The wrist of a robot hand is drawn down on its forearm by a threaded ring. This piece is the fixed lower half of that joint. Depths count down from the joint face.

- Wrist flange: flat Ø39.6 face, central pilot Ø15.96 × 8 mm, and a Ø3 dowel that projects 6.5 mm, 13 mm from the axis.
- Ring: internal M42 × 1 thread; its lower end comes to depth 4.5 when tight.
- Forearm: flat top at depth 14.5, with a Ø20 hole through its 6.5 mm roof and three M4 threads on a 29 mm circle at 30°, 150° and 270° (dowel at 90°).
- Nothing may project above the joint face.
- Load: about 8 N m of bending, and 6.6 N m of twist in either direction.
- Quantity: ten a year, used indoors.

Everything here but four holes is concentric, so it is turned from 6061: thread and Ø16 bore in one holding, the Ø19.96 spigot in a second.

The M42 thread ends at a depth of 3.5 mm and runs out into a relief. The Ø44 shoulder starts at 5.5 mm, so the ring stops 1 mm short of it and clamps on the joint face alone.

The three M4 heads sink 4.5 mm, which puts them 0.5 mm under the face. Their Ø7.6 pockets leave 1.9 mm to the thread's root and 2.7 mm to the central bore.

If friction gave no help, the dowel would take the twist: 6.6 / 0.013 = 508 N. Over 3 × 6.5 mm that is 26 MPa, which the aluminium bears. The dowel's hole is Ø3.03 and 7.5 mm deep, so the pin never bottoms.

The model, in build123d:

```python
"""Adapter. z points up from the wrist's centre, which lies 27.5 above the joint face."""

from functools import cache
from math import cos, radians, sin, tan
from build123d import *

SLIP = 0.04  # off a spigot that locates
LEAD = 0.3  # lead-in chamfer
CLEARANCE = {1.6: 1.8, 2: 2.2, 2.5: 2.7, 3: 3.4, 4: 4.5, 6: 6.6}
DRILL_POINT = 140
PLAY = 0.03  # on a hole that slips over a pin or shaft
DOWEL = 3
COUPLING_PILOT = 16
JOINT_FACE = -27.5
BASE_DOWEL = (0, 13)
KEY_LONG = 6.5
RING_THREAD = 42
RING_PITCH = 1
ADAPTER_D, THREAD_END, RELIEF_END, ADAPTER_SPIGOT, ADAPTER_SINK, ADAPTER_SINK_D = 44, -31, -33, 20, 4.5, 7.6
ARM_TOP = -42
ADAPTER_SCREWS = [(14.5 * cos(radians(a)), 14.5 * sin(radians(a))) for a in (30, 150, 270)]
DOWN = (Align.CENTER, Align.CENTER, Align.MAX)


def level(z, up=True):
    """A plane across z that looks up or down, with x and y of the piece."""
    return lambda x, y: Location((x, y, z), (0 if up else 180, 0, 0))


def places(face, points):
    return Locations(*[face(*p) for p in points])


def hole(d, depth, lead=0.0, point=False):
    """A hole from each current location, with a lead-in and the drill's point if asked for."""
    Cylinder(d / 2, depth, align=DOWN, mode=Mode.SUBTRACT)
    if lead:
        Cone(d / 2, d / 2 + lead, lead, align=DOWN, mode=Mode.SUBTRACT)
    if point:
        with Locations((0, 0, -depth)):
            Cone(0, d / 2, d / 2 / tan(radians(DRILL_POINT / 2)), align=DOWN, mode=Mode.SUBTRACT)


def outline(points, plane=Plane.XY, rounded=0.0):
    with BuildSketch(plane) as sketch:
        with BuildLine():
            Polyline(*points, close=True)
        make_face()
        if rounded:
            fillet(sketch.vertices(), rounded)
    return sketch.sketch


def turned(points):
    revolve(outline(points, Plane.XZ), Axis.Z)


THREAD_ROOT, SPIGOT_R, SPIGOT_END = RING_THREAD - 1.6 * RING_PITCH, (ADAPTER_SPIGOT - SLIP) / 2, ARM_TOP - 2.5
ADAPTER_OUTSIDE = [(THREAD_ROOT / 2, JOINT_FACE), (RING_THREAD / 2, JOINT_FACE - 0.8), (RING_THREAD / 2, THREAD_END), (THREAD_ROOT / 2, THREAD_END), (THREAD_ROOT / 2, RELIEF_END),
                   (ADAPTER_D / 2, RELIEF_END), (ADAPTER_D / 2, ARM_TOP), (SPIGOT_R, ARM_TOP), (SPIGOT_R, SPIGOT_END + LEAD), (SPIGOT_R - LEAD, SPIGOT_END)]


@cache
def make_adapter():
    with BuildPart() as part:
        turned([(0, JOINT_FACE), *ADAPTER_OUTSIDE, (0, SPIGOT_END)])
        with places(level(JOINT_FACE), [(0, 0)]):
            hole(COUPLING_PILOT, JOINT_FACE - SPIGOT_END, LEAD)
        with places(level(JOINT_FACE), ADAPTER_SCREWS):
            hole(ADAPTER_SINK_D, ADAPTER_SINK)
            hole(CLEARANCE[4], JOINT_FACE - ARM_TOP)
        with places(level(JOINT_FACE), [BASE_DOWEL]):
            hole(DOWEL + PLAY, KEY_LONG + 1, LEAD, point=True)
    return part.part


result = make_adapter()
```
